- Middle reduction gear of a small greased gearbox in a walking toy; it takes drive from one gear and passes it to the next at 212 rpm.
- Turns on a fixed 2 mm steel pin, between faces at x = −5.7 and 4.7.
- Driven by a PA6 pinion: module 0.5, 9 teeth, 20°, profile shift +0.45, at x = 1 to 6, centre distance 11.25 mm. Ratio wanted: 4:1.
- Drives a PA6 wheel: module 0.6, 33 teeth, shift −0.45, 3 mm wide, centre distance 12.6 mm. It sits at x = −4 to −1 and slides 0.7 mm toward −x whenever an overload clutch slips; it must stay in mesh.
- On that wheel's axis a hub of 5.4 mm diameter lies beyond x = 1.5, and a disc of 10 mm before it.
- Torque: up to 15 N mm.
- 100,000 a year.

Two meshes on one pin call for a compound gear. Acetal runs well on steel and against PA6, and moulding makes both sets of teeth at once.

The 4:1 ratio sets a wheel of 36 teeth, module 0.5, shifted −0.45 to suit its pinion. It is 2.5 mm wide at x = 2 to 4.5 and passes the neighbouring hub with 12.6 − 9.3 − 2.7 = 0.6 mm to spare.

The output pinion has 9 teeth of module 0.6. Unshifted, so few teeth would be badly undercut, hence +0.45. It runs from x = −5.5 to 2, so the sliding wheel keeps its full 3 mm of contact. The tooth force is 15/2.7 = 5.6 N.

The bore is 2.08 mm, which leaves about 1.2 mm of wall under the pinion's roots. Gates go on the flat back of the wheel, away from the teeth.

The part in build123d (millimetres):

```python
"""Second gear."""

import math
from functools import cache
from build123d import *

X = Vector(1, 0, 0)
Y = Vector(0, 1, 0)
RIB_DRAFT = 0.6
SHIFT, BACKLASH = 0.45, 0.1
STAGES = ((0.5, 8, 32), (0.5, 9, 36), (0.6, 9, 33))  # module, and the teeth of pinion and wheel
SECOND_X = (-5.5, 2, 4.5)
GEAR_PLAY = 0.08
GEAR_PIN_D = 2


def turned(axis, *runs, at=(0, 0, 0), side=0):
    """A solid of revolution about an axis in the plane y = 0, from points (radius, height); a list of points is a smooth curve. side gives one half."""
    axis = Vector(axis)
    plane = Plane(at, x_dir=Y.cross(axis), z_dir=axis)
    runs = [[plane.from_local_coords((r, 0, h)) for r, h in (run if isinstance(run, list) else [run])] for run in runs]
    edges = [Edge.make_spline(run) for run in runs if len(run) > 1] + [Edge.make_line(a[-1], b[0]) for a, b in zip(runs, runs[1:] + runs[:1])]
    return Solid.revolve(Face(Wire(edges)), 180 if side else 360, Axis(at, axis * (side or 1)))


def gear_outline(module, teeth):
    """Involute teeth. A pinion is shifted out and has a gap at the bottom; a wheel is shifted in, takes the backlash and has a tooth at the top."""
    pinion, pressure = teeth < 17, math.radians(20)
    shift, pitch = SHIFT if pinion else -SHIFT, module * teeth / 2
    base, root, tip = pitch * math.cos(pressure), pitch + module * (shift - 1.25), pitch + module * (shift + (0.9 if pinion else 1))
    involute = lambda angle: math.tan(angle) - angle
    thick = module * (math.pi / 2 + 2 * shift * math.tan(pressure)) - (0 if pinion else BACKLASH)
    half = lambda r: thick / (2 * pitch) + involute(pressure) - involute(math.acos(min(base / r, 1)))
    at = lambda r, angle: Vector(-r * math.sin(angle), r * math.cos(angle))
    foot, step, edges = max(root, base), 2 * math.pi / teeth, []
    for k in range(teeth):
        mid = k * step + pinion * (math.pi + step / 2)
        for way in (-1, 1):
            edges.append(Edge.make_three_point_arc(*(at(r, mid + way * half(r)) for r in (foot, (foot + tip) / 2, tip))))
            if foot > root:
                edges.append(Edge.make_line(at(root, mid + way * half(foot)), at(foot, mid + way * half(foot))))
        edges.append(Edge.make_line(at(tip, mid - half(tip)), at(tip, mid + half(tip))))
        edges.append(Edge.make_line(at(root, mid + half(foot)), at(root, mid + step - half(foot))))
    return Face(Wire(edges))


def teeth(stage, x0, x1, wheel=False):
    """The pinion or the wheel of a stage."""
    module, small, large = STAGES[stage]
    return Solid.extrude(Plane.YZ.offset(x0) * gear_outline(module, large if wheel else small), X * (x1 - x0))


def bore(d, x0, x1, y=0.0, z=0.0, lead=0.3):
    """A hole along x with a lead-in at both ends. A long one is cored from both ends, and is d only in its middle."""
    r = d / 2
    wide = r + (x1 - x0) / 2 * math.tan(math.radians(RIB_DRAFT)) * (x1 - x0 > 10)
    return Pos(0, y, z) * turned(X, (0, x0), (wide + lead, x0), (wide, x0 + lead), (r, (x0 + x1) / 2), (wide, x1 - lead), (wide + lead, x1), (0, x1))


def compound_gear(stage, x):
    """The wheel of one stage with the pinion of the next."""
    with BuildPart() as gear:
        add(teeth(stage + 1, x[0], x[1]))
        add(teeth(stage, x[1], x[2], wheel=True))
        add(bore(GEAR_PIN_D + GEAR_PLAY, x[0], x[2], lead=0.15), mode=Mode.SUBTRACT)
    return gear.part


@cache
def make_second_gear():
    return compound_gear(1, SECOND_X)


result = make_second_gear()
```
